A lid is needed for the opening on top of a survey aircraft's fuselage through which the tail's bolt and plug are reached; a satellite receiver looks up through it. Its recess is 161.8 mm long, 98.8 mm wide at the rear and 112.8 mm at the front, with corners of 26.4 and 8.4 mm, and has a ledge 7.4 mm wide whose top lies 1.35 mm and whose underside 2.8 mm below the outer skin, while the skin's crown falls from about 62 mm above the boom's axis at the front to 49 mm at the rear. Two M3 inserts stand 7.4 mm behind the recess's front edge, 51 mm either side of the centre; suction in a dive is about 6 N, and 30 lids a year are wanted.

The lid must let satellite signals through and follow a doubly curved skin. Printed PA12 does both without a tool. It is printed crown up and painted.

It is a 1.2 mm piece of the fuselage's own surface, so in the 1.35 mm recess it lies flush with 0.15 mm to spare. A gap of 0.4 mm runs all round.

Two screws at the front are enough, because the rear edge hooks in. A tongue 20 mm wide reaches 3.5 mm under the ledge, with a little under 1 mm of play below it, so the lid can be tipped in and swung down. Against 6 N of suction, tongue and screws have ample strength.

The screw holes are 3.4 mm, with a shallow 6.2 mm seat that gives each head a flat on the curved skin.

The part in FreeCAD (millimetres):

```python
"""Rear hatch.

x counts forward from the wing's root leading edge, which lies 253.6 mm ahead of the recess's front edge; y counts to the left, and z up from the boom's axis.
"""

import math
import FreeCAD as App
import Part
from FreeCAD import Vector

POD_ROWS = [  # x, half width, bottom, top, fullness (2 is an ellipse), height of the widest line
    (-597, 12.5, -12.5, 12.5, 2, 0), (-537, 25, -25, 24, 2.1, 0), (-490, 38, -37, 35, 2.3, 0), (-443, 51, -47, 44, 2.5, 0),
    (-400, 60, -53, 51, 2.7, 0), (-370, 65, -60, 55, 2.8, 0), (-338, 70, -81, 58, 2.9, 0), (-300, 73, -101, 60, 3, 0),
    (-240, 75, -116, 62, 3.2, 0), (-160, 75, -121, 63, 3.2, 0), (-80, 75, -117, 64, 3.2, 0), (-20, 75, -106, 64, 3.2, 0),
    (17, 74.5, -91, 64, 3.2, 0), (42, 74, -76, 64, 3.2, 0), (66, 73.5, -66, 64, 3.2, 0), (90, 73, -63, 64, 3.2, 0),
    (200, 70, -63, 64, 3.2, 0), (245, 66, -60, 62, 3, 0), (290, 57, -54, 58, 2.7, 2), (325, 45, -44, 50, 2.4, 5),
    (343, 34, -32, 42, 2.1, 8), (351, 26, -18, 37, 2, 10)]
CONE_TIP, NOSE = POD_ROWS[0][0], POD_ROWS[-1][0]
WALL = 1.2
RIM = 2.8  # wall at rebates and spigots
LIP = 7
HATCHES = {  # rear x, front x, half widths and corner radii there, the end that has the tongue
    "rear": (-415, -254, 49, 56, 26, 8, -1)}
HATCH_SCREWS = {"rear": (-261, 51)}  # x, y


def peg(d, z0, z1):
    return Part.makeCylinder(d / 2, z1 - z0, Vector(0, 0, z0))


def pod_curve(x):
    """Half width, bottom, top, fullness and widest line at x, on curves that never overshoot the rows."""
    xs = [row[0] for row in POD_ROWS]
    k = min(max(sum(row_x <= x for row_x in xs) - 1, 0), len(xs) - 2)
    step = xs[k + 1] - xs[k]
    t, values = (x - xs[k]) / step, []
    for column in list(zip(*POD_ROWS))[1:]:
        rates = [(b - a) / (x1 - x0) for a, b, x0, x1 in zip(column, column[1:], xs, xs[1:])]
        slopes = [rates[0], *(2 * p * q / (p + q) if p * q > 0 else 0 for p, q in zip(rates, rates[1:])), rates[-1]]
        values.append((1 - t) ** 2 * ((1 + 2 * t) * column[k] + t * step * slopes[k])
                      + t * t * ((3 - 2 * t) * column[k + 1] + (t - 1) * step * slopes[k + 1]))
    return values


def pod_point(x, angle, depth=0):
    """The point that lies depth under the skin, at an angle round the section: 0 is the left side, 90 the top."""
    here, ahead, behind = pod_curve(x), pod_curve(x + 1), pod_curve(x - 1)
    half, bottom, top = (here[k] + sign * depth * math.hypot(1, (ahead[k] - behind[k]) / 2) for k, sign in enumerate((-1, 1, -1)))
    full, mid = here[3:]
    c, s = math.cos(math.radians(angle)), math.sin(math.radians(angle))
    r = (abs(c / half) ** full + abs(s / ((top if s > 0 else bottom) - mid)) ** full) ** (-1 / full)
    return Vector(x, r * c, mid + r * s)


def pod_angle(x, y):
    """The angle at which the top passes that y."""
    low, high = 0, 90
    for _ in range(20):
        middle = (low + high) / 2
        if pod_point(x, middle).y > y:
            low = middle
        else:
            high = middle
    return low


def on_pod(x, angle):
    """A place on the skin, with Z outward and X forward."""
    along = pod_point(x + 1, angle) - pod_point(x - 1, angle)
    around = pod_point(x, angle + 1) - pod_point(x, angle - 1)
    outward = around.cross(along)
    return App.Placement(pod_point(x, angle), App.Rotation(along, outward.cross(along), outward, "ZXY"))


def pod_section(x, depth=0):
    """The outline across X: a left and a right curve that meet level at the keel and the crown."""
    points, step = [pod_point(x, -90 + 180 * k / 16, depth) for k in range(17)], math.pi / 16
    start, end = (Vector(0, step * (pod_curve(x)[4] - p.z), 0) for p in (points[0], points[-1]))
    # poles of the cubic spline through the points, with these end tangents and a knot at each point
    poles = [points[0], points[0] + start * (1 / 3), *points[1:-1], points[-1] - end * (1 / 3), points[-1]]
    for _ in range(40):
        for k in range(1, 16):
            a, b = 3 if k == 1 else 2, 3 if k == 15 else 2
            poles[k + 1] = (points[k] * 12 - poles[k] * a - poles[k + 2] * b) * (1 / (12 - a - b))
    curve = Part.BSplineCurve()
    curve.buildFromPolesMultsKnots(poles, [4] + [1] * 15 + [4], [float(k) for k in range(17)], False, 3)
    left = curve.toShape()
    return Part.Wire([left, left.mirror(Vector(0, 0, 0), Vector(0, 1, 0))])


def pod_body(rear, front, depth=0):
    """All that lies deeper than this under the skin, between two stations."""
    step = 16
    stations = [x for x in range(CONE_TIP, NOSE, step) if rear + step / 2 < x < front - step / 2]
    return Part.makeLoft([pod_section(x, depth) for x in (rear, *stations, front)], True, False, False, 8)


def hatch_zone(name):
    rear, front, rear_y, front_y, rear_r, front_r, _ = HATCHES[name]
    corners = [Vector(rear, -rear_y, 20), Vector(front, -front_y, 20), Vector(front, front_y, 20), Vector(rear, rear_y, 20)]
    zone = Part.Face(Part.makePolygon(corners + corners[:1])).extrude(Vector(0, 0, 60))
    for x, r in ((rear, rear_r), (front, front_r)):
        zone = zone.makeFillet(r, [e for e in zone.Edges
                                   if e.BoundBox.ZLength > 59 and abs(e.CenterOfMass.x - x) < 0.01])
    return zone


def pod_skin(name):
    """The part of the skin that lies in a hatch's zone."""
    rear, front = HATCHES[name][0] - 4, HATCHES[name][1] + 4
    return pod_body(rear, front).common(hatch_zone(name)).cut(pod_body(rear, front, WALL))


SCREW_SEAT = -0.2


def screw_seats(name):
    """M3 button heads in heat-set inserts, on the left side, then on the right."""
    x, y = HATCH_SCREWS[name]
    angle = pod_angle(x, y)
    seats = []
    for place in (on_pod(x, angle), on_pod(x, 180 - angle)):
        seat = peg(3.4, -4, 1).fuse(peg(6.2, SCREW_SEAT, 2))
        seats.append(seat.transformed(place.toMatrix()))
    return seats


def hatch_edge(name):
    """The middle of the edge whose tongue hooks under the rim."""
    return on_pod(HATCHES[name][HATCHES[name][-1] > 0], 90)


name = "rear"

out = HATCHES[name][-1]
lid = pod_skin(name)

# tongue
profile = [Vector(-out * x, -10, z) for x, z in (
    (LIP + 0.8, -0.6), (LIP + 5, -0.6), (LIP + 5, -RIM - 2.2), (3.5, -RIM - 2.2), (3.5, -RIM - 0.9), (LIP + 0.8, -RIM - 0.7))]
tongue = Part.Face(Part.makePolygon(profile + profile[:1])).extrude(Vector(0, 20, 0))
lid = lid.fuse(tongue.transformed(hatch_edge(name).toMatrix())).removeSplitter()

lid = lid.cut(screw_seats(name))

result = lid
Part.show(result)
```
